A cable chain rises beside a robot's column. Its fixed end needs a holder that reaches out from the column's back.

Datum: the chain's centre line, at the lower end of its foot.
- The chain is 50 mm wide. Its foot is 30 mm long, with M4 screws 16 mm to each side, 15 mm up. The foot seats in the same plane as the column's back face.
- The links start 5 mm in front of that plane and climb freely. They should not lean back while the column shakes.
- The column's edge is 70 mm to one side. It has M6 threads 88 mm to that side, 10 and 50 mm up, in a 6 mm wall.
- Load: 50 N in any direction, in hard stops.
- Screw heads may stand out at the back.
- 120 a year.

Because the chain's foot and the column's back share one plane, a flat plate joins them with no bend. It is laser-cut from 4 mm S235 in an L.

The foot of the L is 60 mm high and runs 122 mm across, from the chain's far edge to 9 mm past the column's screws. The worst load bends it out of its plane: 50 N × 88 mm = 4.4 N m at the M6 screws. Less the two holes, the section there has about 125 mm³, which gives 35 MPa.

The upright of the L is as wide as the chain, 50 mm, and 135 mm high. It stands behind the first links, so they can lean back only 5 mm before they touch. The chain's screws pass through 4.5 mm holes and are held by nuts, which spares tapping. All corners are rounded to 4 mm, the inner one too.

The model, in build123d:

```python
"""Z chain plate."""

from itertools import product as combinations
from build123d import *

X, Y, Z = Vector(1, 0, 0), Vector(0, 1, 0), Vector(0, 0, 1)
BOTH = (-1, 1)
CUT = Mode.SUBTRACT
CLEAR = {3: 3.4, 4: 4.5, 5: 5.5, 6: 6.6, 8: 9, 10: 11, 12: 13.5}
COLUMN_FRONT = -150
COLUMN_D = 140
COLUMN_W = 230
COLUMN_TUBE = 60
COLUMN_BACK = COLUMN_FRONT + COLUMN_D
TUBE_Y = (COLUMN_W - COLUMN_TUBE) / 2
BACK_T = 4
CHAIN_H = 35
CHAIN_FOOT = 5
CHAIN_FOOT_L = 30
X_CHAIN_BEND = 200
X_CHAIN_ENDS = (140, 10)
Z_CHAIN_Y, Z_CHAIN_R, Z_CHAIN_W, Z_CHAIN_BEND, Z_CHAIN_ENDS = -185, 95, 50, 1586, (1442, 1040)
Y_CHAIN_BEND = 300
Y_CHAIN_ENDS = (-415, -148)
CHAIN_RISE = CHAIN_FOOT + CHAIN_H / 2
Z_CHAIN_X = COLUMN_BACK - CHAIN_RISE - Z_CHAIN_R


def place(origin, up=Z, x=None):
    return Location(Plane(origin, x_dir=x or (Y if abs(up.X) > 0.9 else X), z_dir=up))


def grid(xs, ys, zs):
    return [Vector(p) for p in combinations(*(v if isinstance(v, (tuple, list)) else (v,) for v in (xs, ys, zs)))]


def pair(half, middle=0):
    return (middle - half, middle + half)


def seats(points, up, frame=Location()):
    return [frame * place(p, up) for p in points]


def rod(points, way, d, length, mode=Mode.ADD):
    with Locations(*seats(points, way)):
        Cylinder(d / 2, length, align=(Align.CENTER, Align.CENTER, Align.MIN), mode=mode)


def holes(points, face, d, depth):
    """Holes that start at the points, in a face that looks along face."""
    rod(points, -face, d, depth, CUT)


def slab(corners, plane, thickness, radius=0, mode=Mode.ADD):
    """An outline with rounded corners, extruded from the plane."""
    with BuildSketch(plane) as outline:
        Polygon(*corners, align=None)
        if radius:
            fillet(outline.vertices(), radius)
    extrude(outline.sketch, thickness, dir=plane.z_dir, mode=mode)


Z_CHAIN = place((Z_CHAIN_X, Z_CHAIN_Y, Z_CHAIN_BEND), -Y, Z)


def seen(points, frame, other=Location()):
    """Points of one frame, as they lie in another."""
    return [(other.inverse() * frame * Pos(p)).position for p in points]


def chain_holes(radius, runs, width, end, z=0):
    """The two screws of a chain's foot, in the chain's frame; end 0 or 1; z: the face across the run."""
    return grid(CHAIN_FOOT_L / 2 - runs[end], BOTH[end] * radius + z, pair(width / 2 - 9))


X_RUNS, Z_RUNS, Y_RUNS = ([bend - end for end in ends] for bend, ends in ((X_CHAIN_BEND, X_CHAIN_ENDS), (Z_CHAIN_BEND, Z_CHAIN_ENDS), (Y_CHAIN_BEND, Y_CHAIN_ENDS)))
Z_CHAIN_TAPS, Z_CHAIN_HOLES = (seen(chain_holes(Z_CHAIN_R, Z_RUNS, Z_CHAIN_W, end, -CHAIN_RISE), Z_CHAIN) for end in (0, 1))
Z_PLATE_BOLTS = grid(COLUMN_BACK, -TUBE_Y - 12, (Z_CHAIN_ENDS[0] + 10, Z_CHAIN_ENDS[0] + 50))

origin = Pos(COLUMN_BACK, Z_CHAIN_Y, Z_CHAIN_ENDS[0])
half, reach = Z_CHAIN_W / 2, Z_PLATE_BOLTS[0].Y - Z_CHAIN_Y + 9
with BuildPart() as plate:
    slab([(-half, 0), (reach, 0), (reach, 60), (half, 60), (half, 135), (-half, 135)], Plane.YZ, BACK_T, 4)
    holes(seen(Z_PLATE_BOLTS, Location(), origin), -X, CLEAR[6], BACK_T)
    holes(seen(Z_CHAIN_TAPS, Location(), origin), -X, CLEAR[4], BACK_T)

result = plate.part
```
